- Job: the rear end wall of a tracked robot's sealed hull. It ties floor, deck and both sides together and carries two sockets and a vent.
- Datum: the wall's inner face, the hull's centreline and the floor's top. "Out" means rearward.
- Sides: inner faces at ±100 mm; M5 screws 12 mm out, at heights 30, 74 and 118 mm. Through each side goes a 16 mm tow eye, 34 mm out at height 124 mm, which must stay open.
- Deck: underside at 146 mm, rear edge 15 mm out; M4 screws at ±45 mm, 10.5 mm out.
- Floor: rear edge 15 mm out; M5 screws at ±45 mm, 7 mm out.
- Sockets: M16 × 1.5 with 4.4 mm of thread, at ±45 mm, height 72 mm. Contacts reach 10 mm inward, caps 20 mm outward. Caps must stay within 54 mm out.
- Vent: M12 × 1 with 5.5 mm of thread, on the centreline at 102 mm.
- Two drive motors inside come within 1 mm of the inner face.
- Rain and hosing, IP66. 30 a year.

The motors leave no room in front of this wall, so the sockets' contacts and leads must find theirs inside it. I make the wall 34 mm deep and hollow it from within. The caps then end 53 mm out.

At 30 a year it is milled from a block of aluminium 6061-T6, 200 × 146 × 34 mm, in two set-ups, and its edge holes are drilled in a jig. The hollow steps down to 28 mm deep and leaves a 6 mm outer wall, enough for the vent's 5.5 mm of thread. A 1 mm spot face at each socket leaves 5 mm for its 4.4 mm.

Round the hollow stays a solid frame: 18 mm at the sides, for M5 threads 11 mm deep, and 20 mm at top and bottom, for the deck's and floor's threads. The outside slopes from full depth to 15 mm at top and bottom, where it meets the edges of deck and floor.

The upper slope alone would block part of the sides' tow eyes: it passes 5.1 mm from each eye's centre, so it would cover 2.9 mm of the 16 mm hole and leave a shackle no room. So each end has a step milled from outside, 12 mm wide and down to 19 mm out, from height 109 mm up to where it runs out in the slope. A shackle's end 10 mm thick and 25 mm across fits there. The step leaves at least 6 mm to the hollow and 4.5 mm to the nearest M5 thread.

CAD program (CadQuery, mm):

```python
"""Tail."""

import cadquery as cq

PITCH = {4: 0.7, 5: 0.8}
HULL_X, SIDE_T, PLATE_T = 112, 12, 6
INNER_X = HULL_X - SIDE_T
FLOOR_Z, DECK_Z = 60, 218
LOW_Z, HIGH_Z = FLOOR_Z + PLATE_T, DECK_Z - PLATE_T
TAIL = [(15, LOW_Z), (34, 92), (34, 180), (15, HIGH_Z)]
END_SCREWS = [(12, 96), (12, 140), (12, 184)]
EDGE = 4.5  # the deck's screws stand this far from its edge
TAIL_PORTS = [(-45, 138), (45, 138)]
VENT_AT = (0, 168)  # evens the pressure in the sealed hull
EYE_STEP = (12, 175, 19)  # width, lower edge and floor of the step that clears the tow eye in each hull side


def block(x0, x1, y0, y1, radius, z0, z1):
    """A block with rounded upright edges."""
    return (
        cq.Workplane("XY", origin=(x0, y0, z0))
        .box(x1 - x0, y1 - y0, z1 - z0, centered=False)
        .edges("|Z")
        .fillet(radius)
    )


def tapped(body, places, way, m, depth):
    """A blind thread, with its tap drill two pitches deeper."""
    core, deep = (m - PITCH[m]) / 2, depth + 2 * PITCH[m]
    tool = (
        cq.Workplane("XZ")
        .polyline([(0, 0), (m / 2, 0), (m / 2, -depth), (core, -depth), (core, -deep), (0, -deep - 0.36 * core)])
        .close()
        .revolve(360, (0, 0), (0, 1))
        .val()
    )
    for at in places:
        body = body.cut(cq.Workplane(obj=tool.moved(cq.Plane(origin=at, normal=way).location)))
    return body


# x across the hull, y up from the ground, z outward from the inner face. The floor's top lies at y = 66.
top = TAIL[1][0]
plate = (
    cq.Workplane("YZ")
    .polyline([(z, d) for d, z in [(0, LOW_Z), *TAIL, (0, HIGH_Z)]])
    .close()
    .extrude(INNER_X, both=True)
    .cut(block(-82, 82, 86, 192, 10, 0, 14))
    .cut(block(-82, 82, 96, 188, 10, 0, top - 18))
    .cut(block(-82, 82, 110, 180, 10, 0, top - 6))
)
for s in (1, -1):
    plate = tapped(plate, [(s * INNER_X, z, d) for d, z in END_SCREWS], (s, 0, 0), 5, 11)
plate = tapped(plate, [(x, HIGH_Z, TAIL[-1][0] - EDGE) for x in (-45, 45)], (0, 1, 0), 4, 10)
plate = tapped(plate, [(x, LOW_Z, 7) for x in (-45, 45)], (0, -1, 0), 5, 12)

plate = (
    plate.copyWorkplane(cq.Workplane("XY", origin=(0, 0, top)))
    .pushPoints(TAIL_PORTS)
    .cboreHole(16, 52, 1, 7)
    .pushPoints([VENT_AT])
    .hole(12, 7)
)

wide, low, floor = EYE_STEP
for x in (-INNER_X, INNER_X):
    plate = plate.cut(block(x - wide, x + wide, low, HIGH_Z + 10, 6, floor, top))  # open to the end and upward

result = plate
```
